Warm oil leaves our dispenser through this piece as one thin stream, and must stop without dripping when the pump stops.

Take the lower end face of the supply elbow as datum. The elbow has a male G1/4 thread with a 6 mm bore, and a lock nut sits 13.7 mm above the datum. Your piece houses a 6 mm steel ball, a spring of 5.5 mm outside diameter and 8.6 mm fitted length that pushes the ball up, and a 5 x 2.5 mm O-ring, which lies against the elbow's end face. The O-ring is the ball's seat and also seals the thread. The ball moves down 1.5 mm to open.

The pump delivers up to 2 bar at about 55 °C. Staff unscrew the piece for cleaning, and ball, spring and ring should stay in it then. Food contact. 1,500 a year.

Food contact points to 304 bar, turned, 18.5 mm in diameter and 29 mm long.

The squeeze on the O-ring must not depend on how hard staff tighten it. So the elbow's end seats on a shoulder 12.5 mm deep, and a gland 2 mm deep below it squeezes the 2.5 mm ring by a fifth. The top edge then stays 1.2 mm below the lock nut. The gland is 9.9 mm wide for a 10 mm ring, which must stay there and keep ball and spring in. The grip of 0.1 mm doesn't do so surely: such rings vary by about 0.3 mm either way in outside diameter, so in a plain gland a small one would lie loose and the spring could push it out. The gland therefore has a lip: it is 9.3 mm wide over its top 0.3 mm. Below that it is 9.9 mm wide, so that even a 9.7 mm ring pushed to one side lies at least 0.1 mm under the lip all round.

Below is a 7 mm chamber. The gap round the ball is 10 mm², twice the area of the 2.4 mm outlet hole, so the outlet sets the stream. The thread is 8 mm long and ends in a 13.6 mm relief for the tap. Two flats, 16 mm apart, take a spanner.

The part in CadQuery (millimetres):

```python
"""Spout. Screws on the elbow's G1/4 thread up to its shoulder, and houses the seat, ball and spring that stop drips.
z = 0 is the spout's top edge, 12.5 mm above the elbow's end face."""

import cadquery as cq

BOTH = (-1, 1)
THREAD = 13.157
SPOUT_D, SPOUT_L, SPOUT_THREAD, SPOUT_BORE_L, SPOUT_TIP_D, SPOUT_TIP_L = 18.5, 29, 8, 12.5, 14, 3
SPOUT_FLATS, SPOUT_FLATS_L, RELIEF_D = 16, 9, 13.6
CHAMBER_D, CHAMBER_L, JET = 7, 26, 2.4
GLAND_D, GLAND_L = 9.9, 2  # for the 5 x 2.5 mm O-ring, which is squeezed by a fifth
LIP_D, LIP_L = 9.3, 0.3  # at the gland's top; keeps the ring in, and with it ball and spring


def turned(*profile):
    """A solid of revolution about z, from (diameter, z) corners."""
    return cq.Workplane("XZ").polyline([(d / 2, z) for d, z in profile]).close().revolve(360, (0, 0, 0), (0, 1, 0))


shoulder = SPOUT_TIP_L - SPOUT_L
spout = turned((0, 0), (SPOUT_D - 1, 0), (SPOUT_D, -0.5), (SPOUT_D, shoulder + 0.5), (SPOUT_D - 1, shoulder), (SPOUT_TIP_D, shoulder),
               (SPOUT_TIP_D, 0.5 - SPOUT_L), (SPOUT_TIP_D - 1, -SPOUT_L), (0, -SPOUT_L))
for d, depth in ((THREAD, SPOUT_THREAD), (LIP_D, SPOUT_BORE_L + GLAND_L), (CHAMBER_D, CHAMBER_L), (JET, SPOUT_L)):
    spout = spout.cut(cq.Workplane("XY").circle(d / 2).extrude(-depth))
spout = spout.cut(
    cq.Workplane("XY", origin=(0, 0, -SPOUT_THREAD)).circle(RELIEF_D / 2).extrude(SPOUT_THREAD - SPOUT_BORE_L)
)
spout = spout.cut(  # the gland, undercut below its lip
    cq.Workplane("XY", origin=(0, 0, -SPOUT_BORE_L - LIP_L)).circle(GLAND_D / 2).extrude(LIP_L - GLAND_L)
)
spout = spout.cut(
    cq.Workplane("XY", origin=(0, 0, -SPOUT_L))
    .pushPoints([(0, s * SPOUT_FLATS) for s in BOTH])
    .rect(SPOUT_D, SPOUT_FLATS)
    .extrude(SPOUT_FLATS_L)
)

result = spout
```
